A steered, driven wheel of a model truck turns in this part, which itself swings on two kingpins; the same part must serve left and right, with its steering rod ahead or behind, and 40 are needed a year. From the crossing of kingpin and wheel axis, flanged bushes are clamped on it by M4 screws at 17 mm above and below, two 10 x 19 x 5 mm bearings with 21 x 1 mm flanges seat against faces 11 and 28.9 mm outboard, and an 18 mm joint cup turns at the centre. The rod's M4 ball screw stands 74 mm along and 5.5 mm inboard, and the rod pulls with up to 220 N on its ball, whose centre lies up to 10 mm above or below; stop pads 7.5 mm inboard, either side of an 18 mm opening, must halt the swing at about 27 degrees.

Bearings, joint and rod all meet in one small block, so I mill it from 6061-T6, 28 mm wide and 34 mm high.

A 21.5 mm chamber lets the joint's cup turn and the inner bearing's 21 mm flange pass. One reamed bore outboard of it seats both bearings, which keeps them in line. Above and below the chamber about 6 mm of metal is left for the M4 kingpin threads.

The steering arm is 5 mm thick and lies at mid-height, so the part can be turned over for the other side. It is about 12 mm wide. It is loaded most where it slants toward the block: at 220 N and 44 mm from the rod, it sees 9,680 / 124 = 78 MPa. The ball's centre lies up to 10 mm off the arm's mid-plane, which adds at most 2,200 / 51 = 43 MPa. Together that is 121 MPa at most, about half of the 240 MPa that 6061-T6 bears before it yields.

The flanks of the inboard side slope by 31 degrees, so they land nearly flat on the pads at 27 degrees.

CAD program (build123d, mm):

```python
"""Knuckle."""

from math import acos, sin, tan
from build123d import *

THREAD = {3: 0.5, 4: 0.7, 5: 0.8, 6: 1, 16: 1}
LEAD_IN = 0.3
END_FLOAT = 0.1
SEAT_D = 19
BLOCK_Y = (11, 29 - END_FLOAT)
KNUCKLE_W, KNUCKLE_H, CHAMBER_D, STEER_ARM, STEER_INSET, STEER_T = 28, 34, 21.5, 74, 5.5, 5
PRESS = 0.02
SEAT_BORE = SEAT_D - PRESS / 2  # N7 for the bearings' outer rings
Y = Vector(0, 1, 0)
Z = Vector(0, 0, 1)


def corners(points):
    """Each corner (u, v[, radius]) of a closed outline as (start, middle, end) of its arc, or as one point."""
    out = []
    for before, here, after in zip(points[-1:] + points[:-1], points, points[1:] + points[:1]):
        p = Vector(here[:2])
        if len(here) < 3:
            out.append((p,))
            continue
        a, b = (Vector(before[:2]) - p).normalized(), (Vector(after[:2]) - p).normalized()
        half = acos(a.dot(b)) / 2
        reach = here[2] / tan(half)
        out.append((p + a * reach, p + (a + b).normalized() * (here[2] / sin(half) - here[2]), p + b * reach))
    return out


def outline(points, plane=Plane.XY):
    turns = corners(points)
    with BuildSketch(plane) as sketch:
        with BuildLine():
            for here, after in zip(turns, turns[1:] + turns[:1]):
                if len(here) == 3:
                    ThreePointArc(*here)
                if (here[-1] - after[0]).length > 1e-6:
                    Line(here[-1], after[0])
        make_face()
    return sketch.sketch


def hole(at, along, d, depth, **more):
    return {"at": tuple(at), "along": tuple(along), "d": d, "depth": depth, **more}


def reamed(at, along, d, depth):
    return hole(at, along, round(d - (0.2 if d < 12 else 0.5), 1), depth, ream=d)


def tapped(at, along, size, length, through=False):
    """A tapped hole; a blind one is drilled three pitches deeper than its thread."""
    return hole(at, along, size - THREAD[size], length + (0 if through else 3 * THREAD[size]), tap=size, tap_depth=length, blind=not through)


def drill(holes):
    """Cuts a table of holes into the part being built."""
    cutters = []
    for h in holes:
        r = h.get("ream", h["d"]) / 2
        points = [(r, h["depth"]), (0, h["depth"] + (0.6 * r if h.get("blind") else 0))]
        if "tap" in h:
            points = [(h["tap"] / 2, 0), (h["tap"] / 2, h["tap_depth"])] + ([(r, h["tap_depth"]), *points] if h["blind"] else [(0, h["depth"])])
        else:
            points = [*([(r + LEAD_IN, 0), (r, LEAD_IN)] if "ream" in h else [(r, 0)]), *points]
        section = Face(Wire.make_polygon([(0, 0, 0), *[(a, 0, b) for a, b in points]]))
        cutters.append(Solid.revolve(section, 360, Axis.Z).moved(Plane(h["at"], z_dir=h["along"]).location))
    add(cutters, mode=Mode.SUBTRACT)


HUB_SEAT = reamed((0, BLOCK_Y[0], 0), Y, SEAT_BORE, BLOCK_Y[1] - BLOCK_Y[0] + 2)
KNUCKLE_NOSE = [(-KNUCKLE_W / 2, BLOCK_Y[1], 1), (-KNUCKLE_W / 2, -1, 3), (-5, -6.5, 3), (5, -6.5, 3), (KNUCKLE_W / 2, -1, 3)]
KNUCKLE_BODY = KNUCKLE_NOSE + [(KNUCKLE_W / 2, BLOCK_Y[1])]
KNUCKLE_PLAN = KNUCKLE_NOSE + [(KNUCKLE_W / 2, 12, 5.2), (36, -4, 20), (STEER_ARM + 6, -STEER_INSET - 6.5, 5.5), (STEER_ARM + 6, -STEER_INSET + 5.5, 5.5), (40, 7, 20), (KNUCKLE_W / 2 + 2, BLOCK_Y[1], 3)]
KINGPIN_HOLES = [tapped((0, 0, s * KNUCKLE_H / 2), Z * -s, 4, KNUCKLE_H / 2 - 6, through=True) for s in (1, -1)]
STEER_EYE = hole((STEER_ARM, -STEER_INSET, STEER_T / 2), -Z, 4.1, STEER_T)

with BuildPart() as knuckle:
    extrude(outline(KNUCKLE_BODY), KNUCKLE_H / 2, both=True)
    extrude(outline(KNUCKLE_PLAN), STEER_T / 2, both=True)
    drill([hole((0, BLOCK_Y[0], 0), -Y, CHAMBER_D, 20), HUB_SEAT, *KINGPIN_HOLES, STEER_EYE])

result = knuckle.part
```
